A 6 mm cable passes up the middle of a hollow motor whose shaft has an 11 mm bore and turns at up to 1,000 rpm; the cable must never touch it. Heights start at the reducer's output face: below it, the standing hub offers a 10.03 mm bore, 6 mm deep; the shaft ends at 64.3 mm; an encoder scale of 10.04 mm bore, which is slipped on and bonded, must rest at 65 mm and show the hub's angle; and a thin ball bearing, 10 x 15 x 4 mm, sits from 67.2 to 71.2 mm in the motor's fixed part. Five machines are built each year.

The piece is a guard for the cable and also the link that carries the hub's angle up to the encoder. A tube does both. Its bore is 8 mm, 2 mm more than the cable, and its body is 10.5 mm outside, which leaves 0.25 mm to the turning shaft all round.

At 65 mm it steps down to 10.01 mm. The step gives the scale its shoulder, and the same seat carries on through the bearing, which steadies the tube right over the scale. The lower end is 10 mm and is bonded into the hub's bore.

Ordinary 10 mm tube would have no shoulder, so it is turned from thicker tube of stainless 304, supported by the tailstock because it is 77 mm long with a wall of 1 to 1.25 mm. Both seats are cut in one chucking, so the scale runs true to the bearing. The bore's edges are chamfered to spare the cable.

The model, in FreeCAD:

```python
"""Swing tube."""

import FreeCAD as App
import Part
from FreeCAD import Vector

SHAFT_PRESS = 0.01

# A hollow strain-wave joint; its heights are counted from the reducer's output face
# a short cup-type unit of size 14
foot = 9  # the face that the reducer's case stands on
case = (55, 16, 49)  # diameter, height, bolt circle
bearing = (15, 24, 5)  # bore, outside, width
stator = (38, 28, 15)  # diameter, bore, length
tube = (10, 1, -6)  # diameter, wall, lower end
brake = (40, 8, 31)  # diameter, height, bolt circle
encoder = 4
tube_bearing = (10, 15, 4)  # bore, outside, width

gear_top = foot + case[1]
lower = gear_top + 0.5
motor = (lower + bearing[2] + 1, lower + bearing[2] + 1 + stator[2])
upper = motor[1] + 0.5
hub = upper + bearing[2]
shield_top = hub + 2.5
brake_top = shield_top + brake[1]
top = brake_top + encoder
scale = encoder / 2 - 0.5
scale_d = (bearing[0] - 2, tube[0] + SHAFT_PRESS)  # on the shaft, on the tube
tube_seat = (top + 0.7, top + 0.7 + tube_bearing[2])


def half_section(points):
    """(diameter, z) or (diameter, z, chamfer), once round the section."""
    corners = []
    for before, p, after in zip(points[-1:] + points[:-1], points, points[1:] + points[:1]):
        here = Vector(p[0] / 2, 0, p[1])
        if len(p) > 2:
            for q in (before, after):
                along = (Vector(q[0] / 2, 0, q[1]) - here).normalize()
                corners.append(here + along * p[2])
        else:
            corners.append(here)
    return Part.Face(Part.makePolygon(corners + corners[:1]))


def turn(*points):
    return half_section(points).revolve(Vector(0, 0, 0), Vector(0, 0, 1), 360)


(d, wall, low), shoulder, high = tube, top - scale, tube_seat[1]

# it carries the output's scale on a shoulder, and runs in a bearing on the same seat
p = turn(
    (d - 2 * wall, low, 0.3),
    (d, low, 0.3),
    (d, 3),
    (d + 0.5, 3),
    (d + 0.5, shoulder),
    (scale_d[1], shoulder),
    (scale_d[1], high, 0.2),
    (d - 2 * wall, high, 0.4),
)

result = p
Part.show(result)
```
